The bare edge of a sample tray needs a finished border that visitors can touch and that stops things sliding off. The tray is 3 mm aluminium sheet. Its edge is an arc of 274.9 mm radius, cut off by a straight front 140 mm ahead of the arc's centre, with 5 mm corners. The straight front stays bare, facing a wall. The border should look bright, and it must hold without screws through the tray. Hands, sleeves and wet cloths rub along it every day. Forty robots a year have one such tray each.

One constant section all round the arc calls for an extruded profile, rolled to radius. 6063-T6 extrudes cleanly and anodises bright.

The section is a rebate. A 4 mm wall stands outside the tray's edge with 0.1 mm of play, so the rim's outer radius is 279 mm. A ledge 5 mm wide and 4 mm thick reaches under the tray; it sets the height and gives the adhesive a flat face. The wall rises 3 mm above the tray's top, enough to stop a sliding sample and still easy to wipe over. In all the section is 10 mm high.

The outer edges are bevelled, 1.5 mm at the top and 3 mm below, where fingers curl round. The rim covers 232 degrees, about 1.13 m. It ends some 22 mm short of the tray's front corners, so it doesn't have to follow their 5 mm radius.

The part in OpenSCAD (millimetres):

```openscad
// Lower tray rim.

$fn = 720;

TRAY_R = 279;  // radius
TRAY_T = 3;
RIM_W = 4;
RIM_H = 10;
RIM_LEDGE = 5;
RIM_A = 64;

// An outline of (radius, height) turned about z.
module swept(outline, a0 = 0, a1 = 360) {
    rotate([0, 0, a0])
        rotate_extrude(angle = a1 - a0)
            polygon(outline);
}

RIM_UP = 3;
RIM_SECTION = [
    [0, RIM_UP - 1.5],
    [-1.5, RIM_UP],
    [-RIM_W, RIM_UP],
    [-RIM_W, -TRAY_T],
    [-RIM_W - RIM_LEDGE, -TRAY_T],
    [-RIM_W - RIM_LEDGE, RIM_UP - RIM_H],
    [-3, RIM_UP - RIM_H],
    [0, RIM_UP - RIM_H + 3]
];

swept([for (p = RIM_SECTION) [TRAY_R + p[0], p[1]]], RIM_A, 360 - RIM_A);
```
